A hand-operated grease valve has a 3.95 mm push rod that leaves the top of its steel body and slides 2.1 mm at each squeeze. This plug closes the body round the rod, steadies it and backs up its seal. Measured down from the body's top face, the hole is tapped M12 x 1 for 16.5 mm and becomes a plain 10 mm bore from 19.5 mm. The seal's leather washer, 10 mm outside and 4 mm inside, must be held at 21 mm. Grease at 517 bar pushes the washer up with 51.7 × π/4 × (10² − 4²) = 3.4 kN. The lever sweeps 4.5 mm above the top face at 7 mm from the axis. Fitters remove the plug outdoors, in dirt, with a socket that has to pass between steel plates 22 mm apart. Yearly need: 10,000.

A 3.4 kN push is light for an M12 thread: 12 mm of engagement gives about 16 MPa in shear. Free-cutting steel 11SMnPb30 is therefore enough, turned from 14 mm hexagon bar and zinc plated against the wet.

The hexagon is 4 mm high, which keeps it under the lever. It seats on the body's top face, so the nose always stops at 21 mm and the seal cannot be crushed by overtightening. The 9.9 mm nose enters the plain bore and covers the washer almost to its edge. The rod's hole is 4 mm, so only 0.025 mm a side is open behind the leather, and its 25 mm length keeps the rod upright. A 2 mm relief under the head lets the thread run out before the seat.

The part in FreeCAD (millimetres):

```python
"""Packing plug. z runs up from the tip of the nose; the body's top face is at z = 21, under the head."""

import math
import FreeCAD as App
import Part
from FreeCAD import Vector

M12 = (12, 1)
RELIEF_W, RELIEF_DEEP = 2, 0.8  # thread relief, in pitches
GLAND_D = 10
ROD_HOLE = 4
PLUG_AF, PLUG_HEAD, PLUG_L = 14, 4, 25
PLUG_NOSE_D, PLUG_NOSE = GLAND_D - 0.1, 6


def corners(across_flats):
    """A round size just over the corners of a hexagon."""
    return math.ceil(across_flats / math.cos(math.radians(30)) + 0.1)


SHOULDER = PLUG_L - PLUG_HEAD
RELIEF_D = M12[0] - 2 * RELIEF_DEEP * M12[1]
RELIEF_Z = SHOULDER - RELIEF_W * M12[1]

# diameters and heights
PLUG_OUT = [(PLUG_NOSE_D - 0.6, 0), (PLUG_NOSE_D, 0.3), (PLUG_NOSE_D, PLUG_NOSE), (M12[0], PLUG_NOSE + 1),
            (M12[0], RELIEF_Z), (RELIEF_D, RELIEF_Z), (RELIEF_D, SHOULDER),
            (corners(PLUG_AF), SHOULDER), (corners(PLUG_AF), PLUG_L - 0.9), (PLUG_AF, PLUG_L)]


def turn(outline):
    """Revolves a turned outline about z."""
    # drawn in the YZ plane, so the seam falls mid-flat and not on a corner of the hexagon
    points = [(0, outline[0][1]), *[(d / 2, z) for d, z in outline], (0, outline[-1][1])]
    points.append(points[0])
    wire = Part.makePolygon([Vector(0, r, z) for r, z in points])
    return Part.Face(wire).revolve(Vector(0, 0, 0), Vector(0, 0, 1), 360)


hex_r = PLUG_AF / math.cos(math.radians(30)) / 2
hex_points = [Vector(hex_r * math.cos(math.radians(60 * i)), hex_r * math.sin(math.radians(60 * i)), 0)
              for i in range(6)]
hexagon = Part.Face(Part.makePolygon(hex_points + [hex_points[0]]))

plug = hexagon.extrude(Vector(0, 0, PLUG_L)).common(turn(PLUG_OUT))
plug = plug.cut(Part.makeCylinder(ROD_HOLE / 2, PLUG_L + 2, Vector(0, 0, -1)))

result = plug
Part.show(result)
```
